Hydrazine at 24 bar has to get from the valve manifold to the main engine, about 0.09 kg/s, with no joint that can leak.

Origin: the craft's axis at the height of the manifold's outlets; x along our outlet, z up. The outlet socket looks along +x, with its mouth at x 46 and its bottom at x 40. The engine's socket looks up at x 39.8, y -23.0, mouth at z -62, bottom at z -68. Both are stainless, 8.1 bore and 6 deep, with a 6 mm passage behind.

Manifold and engine hang on different structures and shift slightly against each other, so the pipe must give. Other pipes leave the manifold at the same height, at +30° and -60° from ours. The tank's underside is at z 26, the bay's floor at z -24 with a 120 hole on the axis. 4 a year.

The sockets are only 23 mm apart sideways, but one looks outward and the other up. The shortest pipe would be a stiff little hook that passes every shift on to its welds. I send the pipe on a detour instead: out to about 145 mm from the axis, across by 30°, back to 46 mm, then down through the floor's hole. That makes about 310 mm of pipe free to bend, and it stays in the gap between the neighbouring pipes.

Seamless 316 tube, 8 × 1, fits the sockets and welds to them; its 6 mm bore continues the passage. At 24 bar the hoop stress is 2.4 × 3 / 1 = 7 MPa, so pressure doesn't set the wall. At 0.09 kg/s the flow runs at 3.2 m/s.

All three bends have a 20 mm radius, 2.5 diameters, so one bending tool makes the whole pipe. The shortest straight between bends is 25 mm, which leaves the tool a grip.

The model, in CadQuery:

```python
"""Feed pipe. z counts from the craft's lowest point: the brief's z 0, the height of the manifold's outlets, is z 346 here."""

import math
import cadquery as cq

FLOOR_Z = 300  # the nozzle's lip is the lowest point
MOUNT_DEPTH = 48
ENGINE_Z = FLOOR_Z - MOUNT_DEPTH
ENGINE_INLET = (46, 32)  # radius and height
PIPE_D = 8
PIPE_WALL = 1
PIPE_BEND = 20
WELD_SOCKET = 6
PIPE_START, PIPE_Z, FEED_LOOP = 40, 346, 150
FEED_ANGLE = 120


def polar(r, angle):
    return r * math.cos(math.radians(angle)), r * math.sin(math.radians(angle))


def rounded_line(points, radius):
    return cq.Wire.makePolygon(points).fillet(radius)


PIPE_BORE = PIPE_D - 2 * PIPE_WALL
FEED_END = polar(ENGINE_INLET[0], 90 - FEED_ANGLE)
# its corners: x runs outward from the craft's axis
FEED_PIPE = [(PIPE_START, 0, PIPE_Z), (FEED_LOOP, 0, PIPE_Z), (*polar(FEED_LOOP, 90 - FEED_ANGLE), PIPE_Z), (*FEED_END, PIPE_Z),
             (*FEED_END, ENGINE_Z + ENGINE_INLET[1] - WELD_SOCKET)]  # its loop gives way between tank and engine

line = rounded_line(FEED_PIPE, PIPE_BEND)
pipe = (
    cq.Workplane("YZ", origin=FEED_PIPE[0])
    .circle(PIPE_D / 2)
    .circle(PIPE_BORE / 2)
    .sweep(line)
)

result = pipe
```
